We need the base of a two-blade folding propeller, bolted to a motor's flat crown. Datum: that crown and the shaft's axis.

The shaft's head stands 2 mm proud, 19 mm across. The crown has M3 threads at x ±8, y ±14, 5.5 mm deep. Each blade turns on an 8 mm pivot at x ±35, parallel to the shaft, on a 22 mm washer that lies on your outer face. A blade pulls outward with 2.4 kN, and half of that comes into this piece; another takes the rest. An M4 screw through each pivot ends 10.7 mm below your outer face.

The outer face must stand at least 12 mm off the crown, so that a flexing blade clears the arm. Motor torque peaks at 5.7 N m. It works in spray and sun. Eight per craft, 800 a year.

The pull of the blades sizes this piece, not the torque. I mill it from 6061 plate, 13 mm thick, which meets the 12 mm stand-off and leaves depth for threads.

Each pivot sits in an 8 mm seat, 3 mm deep. Less the pivot's edge chamfer, 1.2 kN on 8 × 2.7 mm is 56 MPa. Below the seat an M4 thread runs through, and the screw holds in 7.7 mm of it.

A recess 19.1 mm wide and 2.2 mm deep centres the yoke on the shaft's head without touching its top. The four M3 screws pass through 3.4 mm holes and clamp the yoke to the crown. In plan it is a 42 mm disc that tapers straight to a 26 mm round at each pivot, so the 22 mm washers are fully backed and only a 2 mm rim is carried beyond them.

The model, in build123d:

```python
"""Propeller yoke."""

import math
from collections import namedtuple
from build123d import *

CLEAR = {3: 3.4, 4: 4.5, 5: 5.5}
SHAFT_HEAD_D = 19
SHAFT_HEAD_T = 2
PIVOT_R = 35
PIVOT_D = 8
YOKE_T = 13
ROOT_R = 13
YOKE_SCREWS = [(x, y) for x in (-8, 8) for y in (-14, 14)]
PIVOT_SEATS = (3, 2.5)
CUT = Mode.SUBTRACT
Z = Vector(0, 0, 1)
Bore = namedtuple("Bore", "at along d depth kind blind", defaults=("drill", False))


def sin(degrees):
    return math.sin(math.radians(degrees))


def cos(degrees):
    return math.cos(math.radians(degrees))


def polar(r, degrees):
    return r * cos(degrees), r * sin(degrees)


def rod(a, b, d, mode=Mode.ADD):
    a, b = Vector(a), Vector(b)
    add(Solid.make_cylinder(d / 2, (b - a).length, Plane(a, z_dir=b - a)), mode=mode)


def both(width):
    return -width / 2, width / 2


def drilled(bores):
    add([Solid.make_cylinder(b.d / 2, b.depth, Plane(b.at, z_dir=b.along)) for b in bores], mode=CUT)


YOKE_BORES = [Bore((x, y, 0), Z, CLEAR[3], YOKE_T) for x, y in YOKE_SCREWS] + [Bore((x, 0, 0), Z, 4, YOKE_T, "tap") for x in both(2 * PIVOT_R)]
YOKE_R = 21

with BuildPart() as yoke:
    with BuildSketch():
        lean = math.degrees(math.acos((YOKE_R - ROOT_R) / PIVOT_R))
        (x0, y0), (x1, y1) = polar(YOKE_R, lean), polar(ROOT_R, lean)
        Circle(YOKE_R)
        for s in (-1, 1):
            Polygon(*[(s * x, s * y) for x, y in ((x0, -y0), (PIVOT_R + x1, -y1), (PIVOT_R + x1, y1), (x0, y0))], align=None)
            with Locations((s * PIVOT_R, 0)):
                Circle(ROOT_R)
    extrude(amount=YOKE_T)
    rod((0, 0, 0), (0, 0, SHAFT_HEAD_T + 0.2), SHAFT_HEAD_D + 0.1, CUT)  # centres on the shaft's head
    for x in both(2 * PIVOT_R):
        rod((x, 0, YOKE_T - PIVOT_SEATS[0]), (x, 0, YOKE_T), PIVOT_D, CUT)
    drilled(YOKE_BORES)

result = yoke.part
```
